Three small distance sensors look out from the front panel of a follow-me robot, in a light bridge that stands off the panel; this part is the base that joins bridge and panel. From the bridge's centre, x across and v up the panel, it receives four feet, 7 wide in x and 3 high, at (±72.1, ±12), and two props with feet 7 wide and 5 high at (±24, 0); all are 2.5 mm deep. The bridge's ends come down at x ±78.5. Openings for leads in the panel, 13 × 5 mm at x 0 and ±44.5, v −33, must stay free. Three sensors of 8.5 g each are the main load, indoors, and one base is made a year.

With about 25 g of sensors to carry, strength isn't the question. Position is: the feet decide where the sensors point. If they were glued straight to the panel, each would have to be measured in by hand. A base with slots lets the whole bridge be built on the bench and glued on as one piece.

A laser would melt the foam back from the slots' edges and could set it alight, so I cut the base with a fresh knife blade, along a printed template, from 3 mm foam board, 160 × 41 mm. The 2.5 mm feet then end 0.5 mm short of the panel, so the base lies flat on its glue. The slots are 0.5 mm larger than the feet each way.

The width covers the bridge's ends with 1.5 mm to spare and leaves 4 mm of board outside the outer slots. The outline is centred 4 mm above the bridge's centre. Its lower edge is at v −16.5, well clear of the lead openings.

The part in build123d (millimetres):

```python
"""Band pad."""

import math
from build123d import *

FOAM = 5
THIN_FOAM = 3
PLAY = 0.5  # of a tab in its slot: the cut's scatter and the sheet's
BAND_H = 27
BAND_OUT = 35.5
BAND_MIDDLE = 54
WING_ANGLE = 30
PAD_W, PAD_H, PAD_UP = 160, 41, 4
FORMER_W, FORMER_TAB = 5.2, 7
PROP_X = 24
WING_SIN, WING_COS = math.sin(math.radians(WING_ANGLE)), math.cos(math.radians(WING_ANGLE))
FORMER_X = BAND_MIDDLE / 2 + (BAND_OUT - THIN_FOAM - (THIN_FOAM + FORMER_W / 2) / WING_COS) * WING_COS / WING_SIN

with BuildPart() as pad:
    with BuildSketch():
        with Locations((0, PAD_UP)):
            RectangleRounded(PAD_W, PAD_H, 2)
        with GridLocations(2 * FORMER_X, BAND_H - THIN_FOAM, 2, 2):
            Rectangle(FORMER_TAB + PLAY, THIN_FOAM + PLAY, mode=Mode.SUBTRACT)
        with GridLocations(2 * PROP_X, 0, 2, 1):
            Rectangle(FORMER_TAB + PLAY, FOAM + PLAY, mode=Mode.SUBTRACT)
    extrude(amount=THIN_FOAM)

result = pad.part
```
